A hospital stand on four castors is parked by treading on one pedal. This part is the tread. Distances are from the pivot axis of the lever that carries it, outward and upward.

- The lever ends in a flat pad, 40 to 64 mm out, 40 mm wide, with its top 7 mm above the axis. Two M6 screws come up through it, 54 mm out and 22 mm apart, and stand 10 mm proud.
- The actuator's housing ends 33 mm out. On both sides of it the base's frame comes 36 mm out at 17 mm up, and slopes back below that.
- A release pedal hangs above: 100 mm wide, reaching 94 mm out, underside 39 mm up.
- An apron hangs from the base's skirt, 74 to 77 mm out, and the release pedal comes through it. Its lower edge is 20 mm up in the middle and rises to 50 mm up, 105 mm to each side. No shoe gets behind it.
- The base's outermost line, at the bumpers round its legs, is 127 mm out; stay inside it.
- The lever swings 20° down. It latches at 100 N, trodden 100 mm out.
- Allow for a 500 N stamp on a corner, 80 mm off centre.
- Shoes, wet floors and disinfectant.
- 200 a year.

The release pedal covers the middle, so the foot needs somewhere else to land. I make the tread 192 mm wide, which leaves up to 46 mm free on each side of the release pedal. It starts 41 mm out, clear of the housing and the frame, and its front runs straight across at 120 mm out, 7 mm inside the base's outermost line.

The front has to reach that far because the apron stops the shoe 77 mm out. That leaves 26 mm of tread before the release pedal and up to 43 mm beside it. A curved front that ended 108 mm out would leave 14 mm and at most 24 mm, which is too little to tread on.

It is a flat 10 mm plate of 6061-T6. A 500 N stamp at 80 mm acts 60 mm beyond the pad's edge. Over a depth of 79 mm that gives 30,000 / (79 × 10² / 6) = 23 MPa, so ribs are not needed. The two M6 threads go right through and use the full 10 mm, and no screw head lies under the shoe.

At 200 a year the outline is milled from plate with no dedicated tool. The front corners are rounded at 30 mm, because shins and mops meet them. For the same reason the plate's top and bottom edges are rounded at 2 mm all round; left square, they would cut a shin.

A plain top would be too smooth for wet shoes. Latched down it slopes 20°, so a shoe needs a friction of tan 20° = 0.36 to stay on, and wet, smooth metal can't be trusted for that. So eight grooves, 1 mm deep and 2 mm wide, run from side to side, 6 mm apart, from 72 to 114 mm out. They take up the water, and their edges lie across the way the shoe would slide. With 9 mm of plate left, the stamp gives at most 30,000 / (79 × 9² / 6) = 28 MPa.

Bare aluminium pits under chlorine disinfectants, so the finished plate is anodised, 20 µm thick, and sealed. The threads are plugged meanwhile, because the layer would tighten them. Alkaline disinfectants slowly attack the layer too, so the cleaning instructions must have them wiped off with water once they have acted.

The part in build123d (millimetres):

```python
"""Brake pedal.

The origin is on the floor under the base's middle, and z points up. The lever's pivot axis
runs along x at y = -224, z = 109; outward from it is -y.
"""

import math
from functools import cache
from typing import NamedTuple
from build123d import *

BASE_TURN = -11  # degrees that the base is turned in the whole stand; it cancels out in this part
WORLD = Location()
BASE = Rot(0, 0, BASE_TURN)
CUT = Mode.SUBTRACT
FACING = {"+z": Rot(0, 0, 0), "-z": Rot(180, 0, 0), "+y": Rot(-90, 0, 0), "-y": Rot(90, 0, 0), "+x": Rot(0, 90, 0), "-x": Rot(0, -90, 0)}
PITCH = {3: 0.5, 4: 0.7, 5: 0.8, 6: 1, 8: 1.25, 10: 1.5, 12: 1.75, 16: 2}
TAPPING_PILOT = 2.3


def point(axis, level, spot=(0, 0)):
    """Sketches across x are (y, z), across y (x, z), across z (x, y)."""
    a, b = spot
    return Vector(*{"x": (level, a, b), "y": (a, level, b), "z": (a, b, level)}[axis])


def facing(way, level=0, spot=(0, 0)):
    """A place whose z points that way."""
    return Pos(point(way[1], level, spot)) * FACING[way]


def grid(firsts, seconds):
    return [(a, b) for a in firsts for b in seconds]


def corner(before, at, after, radius):
    """Start, middle and end of the arc that rounds a corner."""
    u, v = (before - at).normalized(), (after - at).normalized()
    half = math.radians(u.get_angle(v)) / 2
    reach = radius / math.tan(half)
    return at + u * reach, at + (u + v).normalized() * (radius / math.sin(half) - radius), at + v * reach


def closed(turns):
    """A sketch bounded by arcs (start, middle, end) and the straights between them."""
    with BuildSketch() as sketch:
        with BuildLine():
            for (start, middle, end), following in zip(turns, turns[1:] + turns[:1]):
                if (end - start).length > 1e-6:
                    ThreePointArc(start, middle, end)
                if (following[0] - end).length > 1e-6:
                    Line(end, following[0])
        make_face()
    return sketch.sketch


def contour(*corners):
    """A polygon of (a, b) or (a, b, corner radius)."""
    at = [Vector(*c[:2]) for c in corners]
    return closed([corner(at[k - 1], at[k], at[(k + 1) % len(at)], c[2]) if c[2:] and c[2] else (at[k],) * 3 for k, c in enumerate(corners)])


def extrusion(axis, start, end, sketch, draft=0, edge=0):
    """A sketch extruded along an axis; it narrows by the draft toward the end, whose edge may be rounded."""
    plane = {"x": Plane.YZ, "y": Plane.XZ, "z": Plane.XY}[axis].shift_origin((0, 0, 0))
    way = point(axis, 1 if end > start else -1)
    faces = [Pos(point(axis, start)) * (plane * face) for face in sketch.faces()]
    with BuildPart() as piece:
        for face in faces:
            extrude(face if face.normal_at().dot(way) > 0 else -face, abs(end - start), dir=way, taper=draft)
        if edge:
            fillet([e for face in piece.faces().group_by(Axis((0, 0, 0), way))[-1] for e in face.outer_wire().edges()], edge)
    return piece.part


def prism(axis, start, end, sketch, mode=Mode.ADD, draft=0, edge=0):
    add(extrusion(axis, start, end, sketch, draft, edge), mode=mode)


def revolution(*profile):
    """A solid turned about z from (diameter, z) or (diameter, z, corner radius)."""
    with BuildPart() as piece:
        revolve(Plane.XZ * contour(*[(p[0] / 2, *p[1:]) for p in profile]), Axis.Z)
    return piece.part


class Screws(NamedTuple):
    """One set of screws: thread, length, what they pass before the thread bites, and where their heads bear."""
    size: float
    length: float
    grip: float
    places: list
    head: str = "cap"

    def within(self, *frames):
        return self._replace(places=[frame * place for frame in frames for place in self.places])


def screws(size, length, grip, frame, way, level, spots, head="cap"):
    return Screws(size, length, grip, [frame * facing(way, level, spot) for spot in spots], head)


def holes(fixing, frame, *profile):
    cutter = revolution((0, profile[0][1]), *profile, (0, profile[-1][1]))
    add([frame.inverse() * place * cutter for place in fixing.places], mode=CUT)


def tap(fixing, frame=WORLD, through=0, over=1):
    """Tapped holes, or pilot holes for tapping screws; through is the thickness that the tap goes right through."""
    d, top = fixing.size, over - fixing.grip
    if fixing.head == "tapping":
        holes(fixing, frame, (TAPPING_PILOT, top), (TAPPING_PILOT, -fixing.length - 1))
    elif through:
        holes(fixing, frame, (d, top), (d, -fixing.grip - through - 1))
    else:
        end, core = -fixing.length - math.ceil(1.5 * PITCH[d]), round(d - PITCH[d], 2)
        holes(fixing, frame, (d, top), (d, end), (core, end), (core, end - math.ceil(2 * PITCH[d])))


LOCK_Y = -236
PEDAL_Z = 116
PEDAL_T = 10
PEDAL_EDGE = 2  # radius of the top and bottom edges, for shins
GROOVE_WIDTH, GROOVE_DEPTH = 2, 1
GROOVES = range(-338, -295, 6)  # they lie across the way a wet shoe would slide
PEDAL_SCREWS = screws(6, 20, 10, BASE, "-z", PEDAL_Z - 10, grid((-11, 11), (LOCK_Y - 42,)))


@cache
def make_brake_pedal():
    """It is anodised 0.02 thick after milling, with its threads plugged."""
    top, half = PEDAL_Z + PEDAL_T, GROOVE_WIDTH / 2
    with BuildPart() as piece:
        prism("z", PEDAL_Z, top, contour((-96, -265, 6), (-96, -344, 30), (96, -344, 30), (96, -265, 6)))
        levels = piece.edges().group_by(Axis.Z)
        fillet([*levels[0], *levels[-1]], PEDAL_EDGE)
        for y in GROOVES:
            prism("z", top - GROOVE_DEPTH, top + 1, contour((-100, y - half), (100, y - half), (100, y + half), (-100, y + half)), CUT)
        tap(PEDAL_SCREWS, BASE, through=PEDAL_T)
    return piece.part


result = make_brake_pedal()
```
